Two sealed equipment tubes lie in the flooding compartments of a diving vessel, one each side. Each rests on two supports; design the aft one. We need 24 a year.

Positions are from the vessel's centre plane and the hull's widest line.

- Tube: 155 mm outside, axis 180 out and 45 down, about 12 kg. It lifts straight up for service.
- Under water, tube and the foam strapped on top of it float up with about 110 N, shared by two supports. In a hoist at 1.5 g they press down with about 100 N each.
- The strap's anchor is a bar 40 wide and 12 high, which runs fore and aft through the support, centred 139 down under the tube.
- The part is bonded to an upright wall 83 out, and to the hull's inside, which is about 217 deep at the centre plane and 315 out at the widest line.
- A rail along the hull's side reaches down to 12.5 below the widest line.
- Bilge water must pass along the wall.

The loads are small, but the support must fit a curved hull and hold a tube both down and up. A 5 mm phenolic laminate plate, cut on a router, does that without tooling and bonds along both hull and wall. A laser would char the edges that are bonded, and its fumes are harmful.

The bed is a half round of 78 mm radius, 0.5 mm over the tube's. Above the axis its sides open slightly, by 0.25 mm each at the plate's top. With a radius only 0.05 mm over the tube's, a tube that is 0.2 mm over size in diameter would wedge between the sides about 6 mm too high, and neither the tube's outside nor a routed plate is sure to be truer than that. In this bed such a tube still has 0.4 mm on each side, and the strap draws it down to the bottom. The bed's centre lies 0.5 mm above the tube's axis, so that the tube rests there with its axis 45 mm down. The forward support needs the same bed, 78 mm in radius and centred 0.5 mm up, or the tube would jam there; its designer is asked for it. The plate stops 13.5 mm below the widest line, 1 mm clear of the rail. That still leaves it 31.5 mm above the tube's axis, enough to locate the tube sideways.

A mortise of 40.2 x 12.2 mm takes the anchor bar with glue all round. The router leaves its corners round, so they are filed out to the 0.2 mm radius drawn. About 10 mm of plate remains between it and the bed, and the strap's pull goes through the bar into the plate.

A 30 mm round notch where wall and bottom meet lets the bilge water by. There is also a 32 mm hole beside the wall.

The model, in CadQuery:

```python
"""Aft saddle, drawn flat as it lies on the port side: X outboard from the centre plane, Y up from the hull's widest line (the sheer), Z toward the bow.

The hull's names and comments call these y, z and x; there x counts forward from the mast.
"""

import math
import cadquery as cq

BOW_CAP_X = 1220
NOSE_SEAM = 900
TAIL_SEAM = -1780
STERN_CAP_X = -2510
STATIONS = [  # x, half breadth, depth below the sheer, crown above it
    (STERN_CAP_X, 186, 134, 62), (TAIL_SEAM, 277, 190, 112), (-700, 330, 233, 148),
    (200, 330, 231, 146), (NOSE_SEAM, 288, 164, 102), (BOW_CAP_X, 242, 96, 64)]
FULLNESS = 2.4  # power of the sections' superellipse
BAND, BAND_DRAFT = 15, 3  # the nearly upright strip either side of the sheer
SKIN = 2.5
BOND = 0.1
SLOT_HALF = 80
WALL_T = 3
FRAME_T = 5
SADDLES = (-1130, -430)
LIMBER_D = 30
RAIL_H = 25
PLATE_Y = SLOT_HALF + WALL_T
TUBE_Y = 180
TUBE_Z = -45
TUBE_BORE = 150
TUBE_WALL = 2.5
LUG = (76, 40, 12)
LUG_Z = -139

LEAN = BAND * math.tan(math.radians(BAND_DRAFT))


def faired(x):
    """Half breadth, depth and crown of the outside at x, on the fair curve through the stations."""
    weights = [math.prod((x - o[0]) / (s[0] - o[0]) for o in STATIONS if o is not s) for s in STATIONS]
    return [sum(w * s[k] for w, s in zip(weights, STATIONS)) for k in (1, 2, 3)]


def lines(x, inset=0):
    return [v - inset * math.hypot(1, w - v) for v, w in zip(faired(x), faired(x + 1))]


def height(x, y, inset=0):
    """z of the bottom over a point."""
    half, depth, _ = lines(x, inset)
    return -(BAND + (depth - BAND) * (1 - (abs(y) / (half - LEAN)) ** FULLNESS) ** (1 / FULLNESS))


def girth(x, inset=0, count=25):
    """Points (y, z) of a section, from the port band over the bottom to the starboard band."""
    half, depth, _ = lines(x, inset)
    points = []
    for k in range(count):
        angle = math.radians(180 * k / (count - 1))
        c, s = math.cos(angle), math.sin(angle)
        r = (abs(c) ** FULLNESS + abs(s) ** FULLNESS) ** (-1 / FULLNESS)
        points.append(((half - LEAN) * r * c, -(BAND + (depth - BAND) * r * s)))
    return points


def frame(x0, inset=SKIN + BOND / 2, thickness=FRAME_T):
    """What fits inside the hull below the sheer, between x0 and one thickness ahead."""
    x = min((x0, x0 + thickness), key=lambda x: sum(faired(x)))
    bottom, half = girth(x, inset), lines(x, inset)[0]
    return (
        cq.Workplane("XY")
        .moveTo(half, 0)
        .lineTo(*bottom[0])
        .spline(bottom[1:], parameters=list(range(len(bottom))), includeCurrent=True)
        .lineTo(-half, 0)
        .close()
        .extrude(thickness)
    )


TUBE_D = TUBE_BORE + 2 * TUBE_WALL
UNDER_RAIL = -RAIL_H / 2 - 1
SADDLE_WAY = (112, -130, 32)  # y, z, diameter
BED_PLAY = 0.5  # on the radius, so that a tube a little over size doesn't jam; the bed is raised as much, and the tube rests at its height
x = SADDLES[0]

bed_r, bed_z = TUBE_D / 2 + BED_PLAY, TUBE_Z + BED_PLAY
bed = (
    cq.Workplane("XY")
    .moveTo(TUBE_Y - bed_r, bed_z)
    .threePointArc((TUBE_Y, bed_z - bed_r), (TUBE_Y + bed_r, bed_z))
    .lineTo(TUBE_Y + bed_r + 2, 200)  # the sides open slightly upward
    .lineTo(TUBE_Y - bed_r - 2, 200)
    .close()
    .extrude(FRAME_T)
)
mortise = (
    cq.Workplane("XY")
    .center(TUBE_Y, LUG_Z)
    .rect(LUG[1] + 2 * BOND, LUG[2] + 2 * BOND)
    .extrude(FRAME_T)
    .edges("|Z")
    .fillet(0.2)
)
saddle_way = cq.Workplane("XY").center(*SADDLE_WAY[:2]).circle(SADDLE_WAY[2] / 2).extrude(FRAME_T)
# A notch in the frame's edge, for water at the bottom
limber = cq.Workplane("XY").center(PLATE_Y, height(x, PLATE_Y, SKIN)).circle(LIMBER_D / 2).extrude(FRAME_T)

# Outboard of the slot's wall and under the rail
room = (
    cq.Workplane("XY")
    .moveTo(PLATE_Y + BOND, -400)
    .lineTo(400, -400)
    .lineTo(400, UNDER_RAIL)
    .lineTo(PLATE_Y + BOND, UNDER_RAIL)
    .close()
    .extrude(FRAME_T)
)

result = frame(x).intersect(room).cut(bed).cut(mortise).cut(saddle_way).cut(limber)
```
